- Anchors one end of the cord that bends an artificial fingertip; one on each side of the joint.
- Datum: the joint axis, a 2.5 mm steel pin, and the inner face of the fingertip's cheek.
- The cheek is sintered nylon, 3.5 mm thick, and may be pocketed. It yields at 48 MPa.
- A fixed tongue stands 1.5 mm from the cheek's face and must not be touched as the tip turns 98 degrees.
- The cord is 0.8 mm braided fibre. Its centre runs 4.6 mm from the axis and 0.7 mm from the cheek's face. Its end is knotted.
- Pull on the cord: 133 N at worst.
- The cord must be renewable. Sweat.
- 900 a year.

The cord presses 133 / (4.2 × 0.8) = 40 MPa on its track, and 111 MPa where it leaves over a 1.5 mm radius. Nylon would give way there, so track, edge and knot seat are one brass part. Brass also mills cleanly and tumbles smooth, which the fibre needs.

The track has 4.2 mm radius, which puts the cord's centre at 4.6. It is 1.3 wide and clears the tongue by 0.2. Its back is cut flat, and rounded where the cord leaves. The cord then passes a countersunk hole in the flange and is knotted behind it, in a recess that leaves 0.9 mm of brass. The recess is 0.8 deep and the knot needs 1.8, so a 2.8 mm blind hole in the cheek, 2.7 deep from its inner face, takes the rest and leaves 0.8 of nylon.

The torque is 133 × 4.6 = 612 N mm. The flange is a cross, 1.7 thick, that drops into a matching pocket. Four flanks, each 1.4 × 1.4 mm and 4.5 from the axis, press 612 / (4 × 1.4 × 1.4 × 4.5) = 17 MPa on the nylon. The bore is 2.55 for the pin. Nothing is bonded, so with the pin out and the fingertip drawn off the tongue, the drum lifts away for a new cord.

The model, in CadQuery:

```python
"""Tip drum. From the cheek's inner face: the tendon's drum, its horn and the seat of its knot in one piece, so that the cord bears only on metal. It sits on the middle pin, and the tongue keeps it in its pocket."""

import math
import cadquery as cq

LEAD_IN = 0.3
TIP_DRUM = 4.2
CHANNEL_W = 9
TONGUE_W = 6
JOINT_BORE = 2.55
FORK_PLAY = 0.2
DRUM_W, DRUM_FLAT, HORN_R = (CHANNEL_W - TONGUE_W) / 2 - FORK_PLAY, 2.8, 1.5  # the tendon leaves the back of its drum over a round horn
CROSS_T = 1.7
CROSS_W = 5.4
CROSS_ARM = 5.7
CROSS_NOSE = 6
CROSS_R = (0.5, 1.1)  # outer and inner corners
CROSS_HALF = [(CROSS_NOSE, CROSS_W / 2), (CROSS_W / 2, CROSS_W / 2), (CROSS_W / 2, CROSS_ARM),
              (-CROSS_W / 2, CROSS_ARM), (-CROSS_W / 2, CROSS_W / 2), (-CROSS_ARM, CROSS_W / 2)]
CROSS = CROSS_HALF + [(x, -y) for x, y in CROSS_HALF[::-1]]
KNOT_X, KNOT_HOLE, KNOT_MOUTH, KNOT_WEB, KNOT_ROOM = -3.9, 1, (1.8, 118), 0.9, (2.8, 1.8)  # the tendon's end passes the flange and is knotted behind it; KNOT_MOUTH: width and angle; KNOT_ROOM: width and depth, of which the last 1 mm lies in the cheek


def is_outer(edge):
    """Whether an upright edge of the cross stands at the end of an arm."""
    center = edge.Center()
    return max(abs(center.x), abs(center.y)) > (CROSS_W / 2 + CROSS_ARM) / 2


inner = CROSS_W / 2 + 0.1
cross = (
    cq.Workplane("XY")
    .polyline(CROSS)
    .close()
    .extrude(-CROSS_T)
    .edges("|Z")
    .filter(is_outer)
    .fillet(CROSS_R[0])
    .edges(cq.selectors.BoxSelector((-inner, -inner, -CROSS_T), (inner, inner, 0)))
    .edges("|Z")
    .fillet(CROSS_R[1])
    .faces("<Z")
    .edges()
    .chamfer(LEAD_IN)
)

flat_y = math.sqrt(TIP_DRUM**2 - DRUM_FLAT**2)
track = (
    cq.Workplane("XY")
    .moveTo(-DRUM_FLAT, -flat_y)
    .threePointArc((TIP_DRUM, 0), (-DRUM_FLAT, flat_y))
    .close()
    .extrude(DRUM_W)
    .edges("|Z")
    .edges("<X")
    .fillet(HORN_R)
)

knot_room = (
    cq.Workplane("XY")
    .workplane(offset=-KNOT_WEB)
    .center(KNOT_X - CROSS_ARM / 2, 0)
    .slot2D(CROSS_ARM + KNOT_ROOM[0], KNOT_ROOM[0])
    .extrude(-CROSS_T)
)

drum = cross.union(track).cut(knot_room)
drum = (
    drum.copyWorkplane(cq.Workplane("XY"))
    .pushPoints([(KNOT_X, 0)])
    .cskHole(KNOT_HOLE, KNOT_MOUTH[0], KNOT_MOUTH[1], CROSS_T)
)
for side in (">Z", "<Z"):
    drum = (
        drum.faces(side)
        .workplane(origin=(0, 0, 0))
        .cskHole(JOINT_BORE, JOINT_BORE + 2 * LEAD_IN, 90, DRUM_W + CROSS_T)
    )

result = drum
```
